- Sets the opening of an inside caliper by limiting how far two posts can part.
- Datum: the outer face of the fixed post.
- The fixed post has 7 mm of M3.5 × 0.6 thread, starting at the datum.
- The moving post slides on the screw in a 3.9 mm bore. Its outer face is at 17 mm when shut and 53 mm when fully open.
- Outside it come a 5 mm washer and a 15 mm nut with the same thread. An end stop then takes the last 5 mm of the screw.
- Tension: about 30 N in use, 400 N at worst.
- The drawer leaves room for 140 mm of screw.
- Yearly need: 2,000, for oily workshops.

Stacking the neighbours at full opening gives the least length: 53 + 5 + 15 + 5 = 78 mm. The screw is 127 mm long, inside the 140 mm allowed, and leaves 49 mm of free thread.

It is bright C45 wire of the full 3.5 mm diameter, cut off, chamfered 0.3 mm at both ends, threaded in a die head and blackened. One unbroken thread serves the post, the nut and the end stop, so no shoulder has to be turned. The moving post slides over the crests with 0.4 mm of clearance.

Tension at the worst load is 400 N ÷ 6.8 mm² ≈ 59 MPa. The lead angle is 3.5°, so the nut doesn't creep under load.

The part in CadQuery (millimetres):

```python
"""Screw."""

import cadquery as cq

EDGE = 0.3  # chamfer on turned pieces
THREAD_D = 3.5
SCREW_L = 127

result = (
    cq.Workplane("XY")
    .circle(THREAD_D / 2)
    .extrude(SCREW_L)
    .edges("%CIRCLE")
    .chamfer(EDGE)
)
```
